A wall charger hangs by two bosses that drop into open notches in a steel wall plate. This part stops the charger tipping forward off the plate.

Datum: midway between the bosses, on their end faces.

- Bosses: 60 mm apart, 8.5 mm across, with blind holes for 3.5 mm tapping screws.
- Wall plate: its upper strip lies 0.5 mm in front of the datum face, is 100 mm wide and ends 4 mm above centre. The notches are 9.7 mm wide.
- The plate steps back to the wall 16 mm below centre. The wall is 10 mm behind the datum face.
- The fitter lifts the charger over the strip's top edge and lowers it.
- Leaning on the charger pulls 275 N away from the wall, shared by both bosses.
- Damp outdoor air, behind a cover.
- 20,000 a year.

The part has to span both notches and bear on the plate beside them, in a 10 mm gap that also holds the screw heads. A flat bar does it, blanked and pierced in one stroke from 2 mm galvanised steel.

At 80 mm long it passes each notch's outer edge by 5 mm and bears on the full 50 mm between the notches. At 20 mm high it reaches 10 mm below centre, clear of the plate's step by 6 mm, and overlaps the strip by 14 mm. That overlap is also the lift the fitter needs.

Each boss carries about 140 N, and the plate's edge bears some 5 mm from the screw. Across the 4 mm hole, 16 mm of width is left: 140 × 5 / (16 × 2² / 6) = 66 MPa, low for this steel.

The bar is the same on both faces and end for end, so it cannot be fitted wrongly.

The part in CadQuery (millimetres):

```python
"""Hanger bar.

Z points away from the wall. Z = 0 is the bar's wall side; the bosses' end faces, the brief's datum, lie at Z = SHEET.
"""

import cadquery as cq

CLEAR = 4
SHEET = 2
HANGER_X = 30
HANGER_SIZE = (80, 20, 4)

width, height, corner_r = HANGER_SIZE

bar = (
    cq.Workplane("XY")
    .box(width, height, SHEET, centered=(True, True, False))
    .edges("|Z")
    .fillet(corner_r)
    .faces(">Z")
    .workplane(origin=(0, 0, SHEET))
    .pushPoints([(-HANGER_X, 0), (HANGER_X, 0)])
    .hole(CLEAR)
)

result = bar
```
